The electrics of a battery vehicle need one carrier that is wired on the bench and then dropped into the cabinet. Positions are from the centreline and the floor, seen from the front.

It carries about 12 kg: five servo drives, busbar, switchgear, converter, controller, safety relay, terminals and a circuit board, on M4 screws, relay and terminals by way of a mounting rail; the board stands on pressed-in posts. You may arrange them.

- Top: a beam's front face with M6 threads at 0 and ±300 mm, 1,157 mm up.
- Bottom: two 15 mm wide wall tops at 482 mm, each with an upright M6 thread ±227.5 mm out and 23 mm in front of the beam's face. Walls and beam belong to a welded stand, which can be 3 mm out.
- Sides: cabinet panels, fitted after the carrier, leave 355 mm each way beside it and 343 mm further forward.
- Two M12×1 proximity switches point rearward, at 332.5/585 and 332.5/1,115 mm.
- Leads pass rearward at −250/640 mm and, into a junction box on the carrier's rear, at 255/880 mm.

The vehicle rolls over floor joints. Sixty a year.

Drives and switchgear should mount from the front with a hex key, so the plate itself must hold threads. I use 4 mm galvanised steel: an M4 thread gets nearly six turns, and the zinc needs no paint, which leaves bare metal for earthing.

Laser cutting makes the outline and all holes in one setting. The plate is 690 mm wide, 10 mm clear of the panels on each side, and reaches up to 1,175 mm to cover the beam's three M6 threads.

At the bottom, two feet 32 mm wide are bent forward. They stand on the wall tops, so the weight rests there while the upper screws only steady the plate. One M6 screw goes down through each foot. The welded stand can be 3 mm out, and the usual 6.6 mm hole would give an M6 screw only 0.3 mm each way, so it could miss its thread. All five holes at top and bottom are therefore 12 mm, which gives 3 mm each way. Under the screw heads go 24 mm washers, cut from the same 4 mm sheet: with a screw 3 mm off centre, they still overlap the hole's far rim by 3 mm.

The proximity switches screw into M12×1 threads in the plate, each locked by a nut on the front. Both lead openings are 44 mm and take the same rubber grommet, as the leads would chafe on a bare steel rim when the vehicle shakes. One of them opens into the junction box, where the grommet's 47 mm lip stands 2 mm out behind the plate. I ask the box's designer for a 50 mm opening in its back to clear that lip. The board's posts press into four 4.2 mm holes.

The model, in FreeCAD:

```python
"""Electrical plate: x from the centreline, y up from the floor, z forward from the beam's face."""

from math import sqrt
import FreeCAD as App
import Part
from FreeCAD import Vector

SIDES = (-1, 1)
FIXING_HOLE = 12  # lets an M6 screw sit 3 mm off centre, as the welded stand may need; under 24 mm washers


def corners(across, along, x=0.0, y=0.0):
    """The four points of a rectangular hole pattern."""
    return [(x + a * across / 2, y + b * along / 2) for a in SIDES for b in SIDES]


WALL_X = 220
WALL_T = 15
WALL_TOP = 482
COLUMN_X = 400
LIFT_LOW = 600
LIFT_HIGH = 1100
HEAD_Y = (445, 615)
RAIL = (130, 50, 1000)
CARRIAGE_X = COLUMN_X - RAIL[1] - 3
CHEEK_T = 25
FLAG_H = 26
JUNCTION_X, JUNCTION_SCREWS, CHAIN_Z = 255, [(-47, 0), (47, 0)], 880  # junction box on the rear: its place across, its screws and its height
GEAR_PLATE_T, GEAR_PLATE_X, GEAR_PLATE_TOP = 4, 345, 1175
GEAR_PLATE_Y = HEAD_Y[0] - GEAR_PLATE_T
GEAR_PLATE_SCREWS, GEAR_FOOT_Y = [(x, 1157) for x in (-300, 0, 300)], 422
DRIVE_XS, DRIVE_UP = {name: -250 + 105 * k for k, name in enumerate(("lift", "steer", "traction", "rollover", "barring"))}, 790
UNITS = {  # places, and the screw holes of one
    "drive": ([(x, DRIVE_UP) for x in DRIVE_XS.values()], [(0, -78), (0, 78)]),
    "busbar": ([(0, 930)], [(-292, 0), (292, 0)]),
    "fuse": ([(-290, 560)], [(0, -42), (0, 42)]),
    "isolator": ([(-190, 560)], [(0, -42), (0, 42)]),
    "contactor": ([(x, 560) for x in (-80, 60, 170)], [(0, -42), (0, 42)]),
    "converter": ([(280, 570)], [(0, -67), (0, 67)]),
    "precharge": ([(-18, 560)], [(0, -42), (0, 42)]),
    "controller": ([(-215, 1055)], corners(190, 80)),
    "rail": ([(225, 1055)], [(-95, 0), (95, 0)]),
}
BOARD_AT = (5, 1055)
BOARD_HOLES = corners(150, 90)
LIFT_LIMITS = [(CARRIAGE_X - CHEEK_T / 2 - 2, z + s * (FLAG_H / 2 + 2)) for s, z in zip(SIDES, (LIFT_LOW, LIFT_HIGH))]  # the two proximity switches
LIFT_WAY, GROMMET_HOLE = (-250, 640), 44  # both lead openings take a grommet


def shifted(points, x=0.0, y=0.0):
    return [(u + x, v + y) for u, v in points]


def bore(d, z0, z1, points):
    """Round cutters from z0 to z1."""
    return [Part.makeCylinder(d / 2, z1 - z0, Vector(x, y, z0)) for x, y in points]


def bent_foot(x, y, t, width, length, radius):
    """A foot bent forward from the sheet's lower edge at y, at a radius of one thickness, with rounded end corners."""
    x0, bend_z = x - width / 2, 2 * t
    top = bend_z + length

    def at(v, w):
        return Vector(x0, v, w)

    def on_bend(r):
        return at(y - r * sqrt(0.5), bend_z - r * sqrt(0.5))

    section = Part.Wire([
        Part.LineSegment(at(y, 0), at(y, t)).toShape(),
        Part.Arc(at(y, t), on_bend(t), at(y - t, bend_z)).toShape(),
        Part.LineSegment(at(y - t, bend_z), at(y - t, top)).toShape(),
        Part.LineSegment(at(y - t, top), at(y - 2 * t, top)).toShape(),
        Part.LineSegment(at(y - 2 * t, top), at(y - 2 * t, bend_z)).toShape(),
        Part.Arc(at(y - 2 * t, bend_z), on_bend(2 * t), at(y, 0)).toShape(),
    ])
    foot = Part.Face(section).extrude(Vector(width, 0, 0))
    ends = [e for e in foot.Edges if abs(e.CenterOfMass.z - top) < 1e-4 and abs(e.Length - t) < 1e-4]
    return foot.makeFillet(radius, ends)


UNIT_SCREWS = [p for places, holes in UNITS.values() for place in places for p in shifted(holes, *place)]

t, low = GEAR_PLATE_T, WALL_TOP + 2 * GEAR_PLATE_T
foot_x = WALL_X + WALL_T / 2

plate = Part.makeBox(2 * GEAR_PLATE_X, GEAR_PLATE_TOP - low, t, Vector(-GEAR_PLATE_X, low, 0))
plate = plate.makeFillet(5, [e for e in plate.Edges if abs(e.Length - t) < 1e-4])

cutters = bore(FIXING_HOLE, 0, t, GEAR_PLATE_SCREWS)
cutters += bore(4, 0, t, UNIT_SCREWS)
cutters += bore(4, 0, t, shifted(JUNCTION_SCREWS, JUNCTION_X, CHAIN_Z))
cutters += bore(4.2, 0, t, shifted(BOARD_HOLES, *BOARD_AT))
cutters += bore(12, 0, t, LIFT_LIMITS)
cutters += bore(GROMMET_HOLE, 0, t, [LIFT_WAY, (JUNCTION_X, CHAIN_Z)])

feet = []
for s in SIDES:
    feet.append(bent_foot(s * foot_x, low, t, 32, 30, 4))
    hole_z = 2 * t + GEAR_PLATE_Y - t - GEAR_FOOT_Y
    cutters.append(Part.makeCylinder(FIXING_HOLE / 2, t, Vector(s * foot_x, low - 2 * t, hole_z), Vector(0, 1, 0)))

result = plate.multiFuse(feet).removeSplitter().cut(cutters)
Part.show(result)
```
